- The roller tensions the slow belt of a pedal drive by pressing on its smooth back.
- Datum: the outer face of the first of two 6200 bearings (30 mm outside, 9 mm wide), stacked from z = 0 to 18 mm. Their inner rings stand still; the roller turns.
- Belt: 18.7 mm wide, its middle at z = 9.2 mm. Its run is laid out for a back 25 mm from the roller's axis.
- Neighbours: the lever's face at z = −2 mm; a turning pulley at z = 24.7 mm.
- Load: the belt turns 61° round the roller at 400 N a span, up to about 630 N in the tight span at peak torque. About 195 rpm, either way.
- Closed housing, some belt dust.
- 300 a year.

The belt presses with 2 × 400 × sin 30.5° = 406 N at rest, and about 640 N at peak torque. That is light work for a thick ring, so I turn it from 6061 aluminium and anodise it, with the bearing seat masked.

- **Rim:** 50 mm across, as the belt's run asks, plain and smooth for the belt's back. It is 20.5 mm wide and centred on the belt, which leaves 0.9 mm at each edge, a 0.5 mm chamfer included.
- **Seat:** nominally 30 mm, bored 0.012 mm under. The outer rings turn under a load that stands still, so they must be gripped or they would creep.
- **Lip:** 1 mm thick with a 27 mm bore. The first bearing is pressed against it, and it touches only the outer ring. It ends 1 mm short of the lever.

Rim and seat are turned in one chucking, so the roller runs true and doesn't shake the belt.

The model, in build123d:

```python
"""Idler roller."""

from build123d import *

SLOW_WIDTH = 20.5
IDLER_D = 50
IDLER_BEARING = (10, 30, 9, 16.4)
GRIP = 0.012


def stepped(start, *steps):
    """(r, z) points of a stepped skin or bore, from (diameter, up to z) pairs."""
    points = []
    for d, to in steps:
        points += [(d / 2, start), (d / 2, to)]
        start = to
    return points


def turned(outside, inside=None, edge=0.5):
    """The half section of a turned piece, with its square outer corners chamfered."""
    ring = outside + (inside[::-1] if inside else [(0, outside[-1][1]), (0, outside[0][1])])
    points = []
    for before, (r, z), after in zip(ring[-1:] + ring, ring, ring[1:] + ring[:1]):
        a, b = Vector(*before) - Vector(r, z), Vector(*after) - Vector(r, z)
        if r and edge and abs(a.dot(b)) < 1e-9 and a.cross(b).Z < 0 and min(a.length, b.length) > 2 * edge:
            points += [(r + v.X, z + v.Y) for v in (a.normalized() * edge, b.normalized() * edge)]
        else:
            points.append((r, z))
    return points


def half_section(points):
    return Face(Wire.make_polygon([(r, 0, z) for r, z in points]))


IDLER_ROLLER_SECTION = turned(stepped(-1, (IDLER_D, SLOW_WIDTH - 1)), stepped(-1, (IDLER_BEARING[1] - 3, 0), (IDLER_BEARING[1] - GRIP, SLOW_WIDTH - 1)))

with BuildPart() as piece:
    revolve(half_section(IDLER_ROLLER_SECTION), Axis.Z)

result = piece.part
```
